A mower's engine drives a generator through a small V-belt. The pulley on the crankshaft is to be designed.

Datum: the crankshaft's shoulder, 35 mm across, with the shaft pointing down.
- Shaft 25.4 mm, with a 6.35 mm square key, round-ended, that begins 2 mm below the datum and runs on into the clutch hub.
- A clutch hub of 52 mm presses the pulley against the shoulder; its face is 20 mm below the datum.
- The engine's mounting plate is 1 mm above the datum, and a fixed clutch coil 23 mm below it.
- Belt: XPA, pitch width 11 mm, its middle 10 mm below the datum.
- The generator has a pulley of 80 mm pitch diameter and should turn at 5,000 rpm when the engine runs at 3,600.
- Torque 11 N m.
- Dust and damp.
- 300 per year.

The speeds ask for 80 × 5,000/3,600 = 111 mm of pitch diameter. I take 112, which gives 5,040 rpm.

The width is the distance between shoulder and clutch hub, 20 mm, since the pulley is clamped in that stack. The rim may be as wide: it runs 1 mm below the mounting plate and 3 mm above the coil. So the whole part is a plain disc, 117.6 mm across, without a boss. Below 118 mm of pitch diameter the groove has 34 degrees.

It is C45. The key presses with only 11/0.0127/(15 × 2.5) = 23 N/mm², and at 1.3 kg there is little weight to save with a lighter metal. With so little room above and below, the rim must not wobble, so bore, groove and the face that meets the shoulder are turned in one chucking. The keyway is broached, and the part zinc plated with its seats masked.

CAD program (CadQuery, mm):

```python
"""Engine pulley. z points up, and the crankshaft's shoulder (the datum) lies at z = 376."""

import math
import cadquery as cq


def tan(degrees):
    return math.tan(math.radians(degrees))


CRANK_KEY = (6.35, 6.35, 66)
A_BELT = (11, 10, 2.8, 118)
ENGINE_PULLEY = 112
CHARGE_BELT_Z = 366
SMALL_PULLEY_W = 20
CRANK_D = 25.4


def flank(pitch_diameter, belt):
    """The slope of a groove's side. ISO 4183: 34 degrees on small pulleys, 38 on large ones."""
    return tan(17 if pitch_diameter <= belt[3] else 19)


def groove(pitch_diameter, z, belt):
    """The corners of a V-belt groove, from below."""
    width, _, above, _ = belt
    side = [(pitch_diameter / 2 + out, width / 2 + out * flank(pitch_diameter, belt)) for out in (above, -11)]
    return [(r, z - half) for r, half in side] + [(r, z + half) for r, half in side[::-1]]


def keyway(shaft, key):
    """How far a hub's keyway reaches from the axis."""
    return round(shaft / 2 + 0.4 * key[1] + 0.3, 1)


SMALL_PULLEY_Z = (CHARGE_BELT_Z - SMALL_PULLEY_W / 2, CHARGE_BELT_Z + SMALL_PULLEY_W / 2)


def small_pulley_profile(pitch_diameter, shaft):
    r, (low, high) = pitch_diameter / 2 + A_BELT[2], SMALL_PULLEY_Z
    return [(shaft / 2, low), (r, low), *groove(pitch_diameter, CHARGE_BELT_Z, A_BELT), (r, high), (shaft / 2, high)]


ENGINE_PULLEY_PROFILE = small_pulley_profile(ENGINE_PULLEY, CRANK_D + 0.03)

pulley = (
    cq.Workplane("XZ")
    .polyline(ENGINE_PULLEY_PROFILE)
    .close()
    .revolve(360, (0, 0, 0), (0, 1, 0))
)

# Bore and rim chamfers
pulley = pulley.faces("<Z or >Z").edges(cq.selectors.RadiusNthSelector(0)).chamfer(0.5)
pulley = pulley.faces("<Z or >Z").edges(cq.selectors.RadiusNthSelector(-1)).chamfer(0.8)

# Keyway
key_slot = cq.Workplane("XY", origin=(0, 0, SMALL_PULLEY_Z[0])).box(
    keyway(CRANK_D, CRANK_KEY), CRANK_KEY[0], SMALL_PULLEY_W, centered=(False, True, False)
)

result = pulley.cut(key_slot)
```
